The elbow joint of our bench robot sits inside this part, which passes its torque into the forearm tube. Distances are from the seat of the joint's flange, along the joint's axis.

The joint has an 86 mm flange with a 70 mm pilot, 7.5 mm long. Six M3 screws come through the flange on an 80 mm circle, with 6 mm left for thread. Midway between two of them, on the side away from the forearm, the flange has a 3.02 mm hole that slips over a 3 × 12 mm dowel, pressed 6 mm into this part. Behind the pilot the body is 62 mm across, then comes a 65 mm round board that ends at 65.6 mm, with leads looping above it.

The forearm tube, 57.15 × 1.6 mm in 6061, crosses the axis squarely at 72 mm and is joined for good. Leads and their in-line plugs pass into it.

Torque is 21 N m steady, 37 N m peak. Covers leave 90 mm across, and nothing may lie beyond 110 mm. Yearly need: 40.

The joint has to slide in from one end and its leads be reached from the other, so this is an open sleeve, turned from thick 6061 tube that welds to the forearm.

Its bore is 68 mm, which leaves 1.5 mm round the board. With a 3 mm wall it is 74 mm outside. At 104 mm long it runs 3.4 mm past the tube's far edge, enough for the weld.

At the seat it thickens to a flange 86 mm across and 11 mm deep, bored 70 mm for the pilot. The M3 threads are 7 mm deep and blind. At 2 kN a screw, friction holds 6 × 2,000 × 0.15 × 0.040 = 72 N m, about twice the peak.

A 42 mm hole in the wall opens into the tube for leads and plugs, and leaves 6 mm of wall inside the tube's bore.

Seat, pilot, dowel hole and threads are cut after welding, so that its distortion doesn't tilt the elbow.

The model, in CadQuery:

```python
"""Forearm hub. Z runs along the joint's axis from its output face, so the seat of its flange is at z = 38. The forearm lies toward -X."""

import cadquery as cq

ARM_FACE = 110
FORE_HUB_D = 74
PITCH = 0.5  # of the M3 mount bolts
REAM_STOCK = 0.2  # a reamed hole is drilled so much smaller
DOWEL_PRESS = 0.02

# the joint module's flange
FLANGE, FLANGE_BACK, PILOT = 86, 38, 70
BOLT_CIRCLE, BOLT_COUNT, BOLT_D = 80, 6, 3
DOWEL_D = 3

FORE_SEAT, FORE_HUB_END = 9, ARM_FACE + 32
LEAD_IN = 0.5
HOLE_DEPTH = 7

seat = cq.Workplane("XY", origin=(0, 0, FLANGE_BACK))
length = FORE_HUB_END - FLANGE_BACK

# flange and barrel, bored for the pilot and the forearm's inside
hub = (
    seat.circle(FLANGE / 2).extrude(FORE_SEAT + 2)
    .faces(">Z").edges().chamfer(LEAD_IN)
    .copyWorkplane(seat).circle(FORE_HUB_D / 2).extrude(length)
    .copyWorkplane(seat).circle(PILOT / 2).cutBlind(FORE_SEAT)
    .copyWorkplane(seat).circle((FORE_HUB_D - 6) / 2).cutBlind(length)
    .faces("<Z or >Z").edges().chamfer(LEAD_IN)
)

# tapped holes, with their tap drill running on past the thread
for d, depth in [(BOLT_D, HOLE_DEPTH), (BOLT_D - PITCH, HOLE_DEPTH + 3 * PITCH)]:
    hub = (
        hub.copyWorkplane(seat)
        .polarArray(BOLT_CIRCLE / 2, 180 / BOLT_COUNT, 360, BOLT_COUNT)
        .circle(d / 2).cutBlind(depth)
    )

# reamed dowel hole
dowel_hole = DOWEL_D - DOWEL_PRESS
for d, depth in [(dowel_hole, HOLE_DEPTH), (dowel_hole - REAM_STOCK, HOLE_DEPTH + 1)]:
    hub = hub.copyWorkplane(seat).moveTo(BOLT_CIRCLE / 2, 0).circle(d / 2).cutBlind(depth)

# milled opening toward the forearm
opening = cq.Workplane("YZ", origin=(-FORE_HUB_D / 2, 0, ARM_FACE)).circle(42 / 2).extrude(12)

result = hub.cut(opening)
```
